The vertical shaft of a robot's tool moves up and down between two end stops. Each stop is one of these parts, fixed on the shaft, with a rubber buffer against its inner face.

- Shaft: 16 mm, hardened, with ball grooves, so it cannot be drilled. The position is set at assembly.
- Buffer: 37 mm across, glued on.
- Push at the end of the stroke: up to 800 N along the shaft.
- At the upper stop a retaining ring for 16 mm shafts, 1 mm thick, sits in a groove as a second safeguard. The groove's lower side is 2.7 mm below the shaft's end, which should be flush with the part's top. The ring's ears reach 22.6 mm across.
- The upper part passes through a 42 mm opening.
- One design for both places. 1,600 a year, indoors.

With no drilling allowed and a position found only at assembly, the part has to grip by friction. It is a clamp ring, turned from C45 steel, slit on one side and zinc plated.

One M4 screw crosses the 1.5 mm slit, 12.5 mm from the axis. Its head is sunk in a deep counterbore, so nothing stands out. A tension of about 4 kN presses both halves on the shaft: even without counting leverage, 2 x 4 x 0.12 gives nearly 1 kN of grip against the 800 N.

The outside is 38 mm, which reaches just past the buffer's edge and leaves 2 mm all round in the opening. The height is 16 mm.

A recess in one face, 24 mm across and 2.7 deep, takes the retaining ring with its ears. The ring rests on the recess's floor and backs the clamp. At the lower stop the recess stays empty under the buffer, which rests on the face round it.

CAD program (FreeCAD, mm):

```python
"""Collar."""

import FreeCAD as App
import Part
from FreeCAD import Vector

UP = Vector(0, 0, 1)
LEFT = Vector(0, 1, 0)
RIGHT = Vector(0, -1, 0)
CLEAR = {2.5: 2.7, 3: 3.4, 4: 4.5, 5: 5.5, 6: 6.6}  # ISO 273

QUILL_D = 16
COLLAR_D = 38
COLLAR_H = 16
SLIT = 1.5
CLAMP_X = 12.5
CLIP_ROOM = 24
CLIP_SINK = 2.7
COLLAR = [(QUILL_D, 0, 0.4), (COLLAR_D, 0, 0.8), (COLLAR_D, COLLAR_H, 0.8), (CLIP_ROOM, COLLAR_H, 0.3), (CLIP_ROOM, COLLAR_H - CLIP_SINK), (QUILL_D, COLLAR_H - CLIP_SINK)]
HUB_D = 40
CLAMP_SEAT = 6


def half_section(outline):
    """The half section of a turned outline, in the XZ plane."""
    corners = [Vector(d / 2, 0, z) for d, z, *_ in outline]
    points = []
    for i, (d, z, *chamfer) in enumerate(outline):
        here = corners[i]
        if chamfer:
            for other in (corners[i - 1], corners[(i + 1) % len(corners)]):
                points.append(here + (other - here).normalize() * chamfer[0])
        else:
            points.append(here)
    return Part.Face(Part.makePolygon(points + points[:1]))


def clamp_holes(heights):
    """Screw holes across the slit of a clamp hub: the counterbored side and the tapped side."""
    holes = []
    for z in heights:
        mouth = Vector(CLAMP_X, -HUB_D / 2, z)
        holes.append(Part.makeCylinder(CLEAR[4] / 2, HUB_D / 2, mouth, LEFT))
        holes.append(Part.makeCylinder(7.5 / 2, HUB_D / 2 - CLAMP_SEAT, mouth, LEFT))
        holes.append(Part.makeCylinder(4 / 2, 17.5, Vector(CLAMP_X, 17.5, z), RIGHT))
    return holes


collar = half_section(COLLAR).revolve(Vector(0, 0, 0), UP, 360)
collar = collar.cut(Part.makeBox(COLLAR_D / 2, SLIT, COLLAR_H, Vector(1, -SLIT / 2, 0)))
for hole in clamp_holes([COLLAR_H / 2]):
    collar = collar.cut(hole)

result = collar.removeSplitter()
Part.show(result)
```
